This link carries the drive's push from a travelling nut to the front of a slide table.

Measure from its front end. Both neighbours have M12 × 1 spigots, 15 mm long, that screw into it. Behind each spigot is a 14 mm flange that seats on the end face. The two seats must be 154.2 mm apart, because that length places the table against its stops.

Inside, an 8 mm screw turns at up to 2,400 rpm. Its free end carries a 10.6 mm stop, which the link should steady. Outside, the link slides through a 15 mm bore in the housing without touching it.

The force is 55 N in work and 83 N at stall, in both directions. At full stroke about 100 mm of it stands out in the open hall, where it gets dust and fingerprints. We make 3,000 a year.

A piece open from end to end, with nothing on its outside, is best cut from drawn tube. Boring 154 mm of solid bar would only remake the same shape. Stainless 304 needs no plating where the rod stands in the open.

The tube is 14 mm outside and 11 mm inside. That leaves 0.5 mm to the housing's bore and 0.2 mm round the stop, close enough to steady the screw. The 11 mm bore is also the core size for M12 × 1, so both ends are tapped without boring.

Each thread is 17 mm long, 2 mm more than its spigot, so the flange seats before the thread runs out. At the thread 1 mm of wall remains: 83 N over π/4 × (14² - 12²) = 41 mm² is 2 MPa.

Both ends are faced square to the length of 154.2 mm and lightly chamfered, inside and out.

The model, in build123d:

```python
"""Rod."""

from build123d import *

OVERTRAVEL = 1
BODY_X = 13
BODY_L = 181
BODY_END = BODY_X + BODY_L
END_PLATE_T = 8
PILOT_L = 1.5
PILOT_DEPTH = 1.2
BEARING_W = 6
STOPPER_L = 7.5
BEARING_SEAT = STOPPER_L + 2 * BEARING_W
SHOULDER_X = BODY_END - BEARING_SEAT
COLLAR_L = 3
NUT_L = 19
FLANGE_L = 4
ROD_D = 14
ROD_ID = 11
ROD_THREAD = 12
SOCKET_L = 19
NUT_X = SHOULDER_X - COLLAR_L - OVERTRAVEL - NUT_L
ROD_X = END_PLATE_T - PILOT_DEPTH + PILOT_L + FLANGE_L
ROD_L = NUT_X + NUT_L - FLANGE_L - ROD_X
ROD_TAPPED = (SOCKET_L - FLANGE_L + 2, NUT_L - FLANGE_L + 2)


def outline(points):
    """A face through (u, v) corners; a third number rounds that corner."""
    clockwise = sum(a[0] * b[1] - a[1] * b[0] for a, b in zip(points, points[1:] + points[:1])) < 0
    with BuildSketch() as face:
        Polygon(*[p[:2] for p in (points[::-1] if clockwise else points)], align=None)
        for u, v, radius in (p for p in points if len(p) == 3):
            fillet(face.vertices().sort_by_distance((u, v, 0))[0], radius)
    return face.sketch


r, bore, thread = ROD_D / 2, ROD_ID / 2, ROD_THREAD / 2
front, rear = ROD_TAPPED[0], ROD_L - ROD_TAPPED[1]
with BuildPart() as rod:
    revolve(Plane.XZ * outline([(thread + 0.1, 0), (r - 0.2, 0), (r, 0.2), (r, ROD_L - 0.2), (r - 0.2, ROD_L), (thread + 0.1, ROD_L), (thread, ROD_L - 0.1),
                                (thread, rear), (bore, rear), (bore, front), (thread, front), (thread, 0.1)]), Axis.Z)

result = rod.part
```
